An electronics cabinet on a truck is open at the bottom. This part closes it, so that dropped screws and hands stay out, and lets the wiring through.

Datum: the cabinet's outer left rear corner, x to the right, y forward.
- The cabinet's sheet wall runs from x = 133 along the rear to the datum, forward to y = 487, and right to x = 247. Its outer corners are R9. Its lower edge is flat and weldable.
- The right side is a flat wall at x = 247. The right rear corner is a curved pillar with an inside radius of 161 about (86, 150).
- Some 25 cables of 4 to 9 mm come down with their centres within x 151 to 206 and y 290 to 405. More may be added.
- It carries no equipment.
- Dry indoor air; 150 a year.

With nothing to carry, 3 mm S235 sheet is enough; it is stiff and welds well to the cabinet's edge. Laser cutting gives the outline and the opening in one go.

On three sides the outline follows the cabinet's outside, with the same R9 corners, so the weld has a plain edge to follow. At the curved pillar the edge is one arc of R159 about (86, 150), from (138, 0) to (245, 150). It leaves 2 mm to the pillar, so the plate goes in without fitting to a rolled surface; at y = 160 the edge steps out to the flat wall. Two straight edges in place of the arc would leave a gap of up to 14 mm, which doesn't keep dropped screws out: the heads of M4 and M5 button screws are 7.6 and 9.5 mm wide and fall through. The laser cuts the arc just as easily.

The cable opening is 85 x 215 with R15 corners. It reaches past the present bundle by 40 mm or more at front and rear and by 22 on the right, which leaves room for later cables and for passing plugs. On the left the nearest centres are only 5 mm from the cut edge, so a 7 mm cable has 1.5 mm and can chafe there unless the cover below holds it away.

By itself the opening also lets hands and dropped screws through beside the cables. So I ask the cabinet's designer for a cover of 3 mm sheet in two halves of 47 x 230 mm. They lie 19 mm apart along the middle of the opening's length, and a foam rubber strip 10 mm thick on each edge closes the gap. The strips close round the cables in a row, about 130 mm long at present, and hold them some 40 mm off the long edges. The plate has four M4 threads for this cover, at x = 138 and 239, y = 265 and 440; the laser cuts their holes at 3.3 mm, and they are then tapped. The floor keeps hands and screws out only with the cover on.

CAD program (CadQuery, mm):

```python
"""Cabinet floor. The brief's datum is at x = 414, y = -115 here; the plate's top, at z = 1400, meets the cabinet's lower edge."""

import cadquery as cq

HALF_W = 670
SKIN = 3
WALL = 6
WALL_X = HALF_W - SKIN - WALL
CABINET_X, CABINET_EDGE, CABINET_REAR, CABINET_FRONT, CABINET_Z = 414, 547, -115, 372, 1400


def level(z):
    """Workplane in (x, y); it extrudes upward."""
    return cq.Workplane("XY", origin=(0, 0, z))


plate = (
    level(CABINET_Z - SKIN)
    .polyline([
        (CABINET_X, CABINET_FRONT), (CABINET_X, CABINET_REAR), (CABINET_EDGE + 5, CABINET_REAR), (WALL_X - 2, -76),  # 2 inside the pillar
        (WALL_X - 2, 45), (WALL_X, 45), (WALL_X, CABINET_FRONT),
    ])
    .close()
    .extrude(SKIN)
)
plate = plate.edges("|Z and <X").fillet(9)
plate = plate.edges(cq.selectors.NearestToPointSelector((WALL_X - 2, -76, CABINET_Z - SKIN / 2))).fillet(159)

# the cables go down through here
window = (
    level(CABINET_Z - SKIN)
    .moveTo((560 + 645) / 2, (130 + 345) / 2)
    .rect(645 - 560, 345 - 130)
    .extrude(SKIN)
    .edges("|Z")
    .fillet(15)
)

# M4 for the cable cover, drawn at the thread's outside diameter
holes = (
    level(CABINET_Z - SKIN)
    .pushPoints([(x, y) for x in (552, 653) for y in (150, 325)])
    .circle(2)
    .extrude(SKIN)
)

result = plate.cut(window).cut(holes)
```
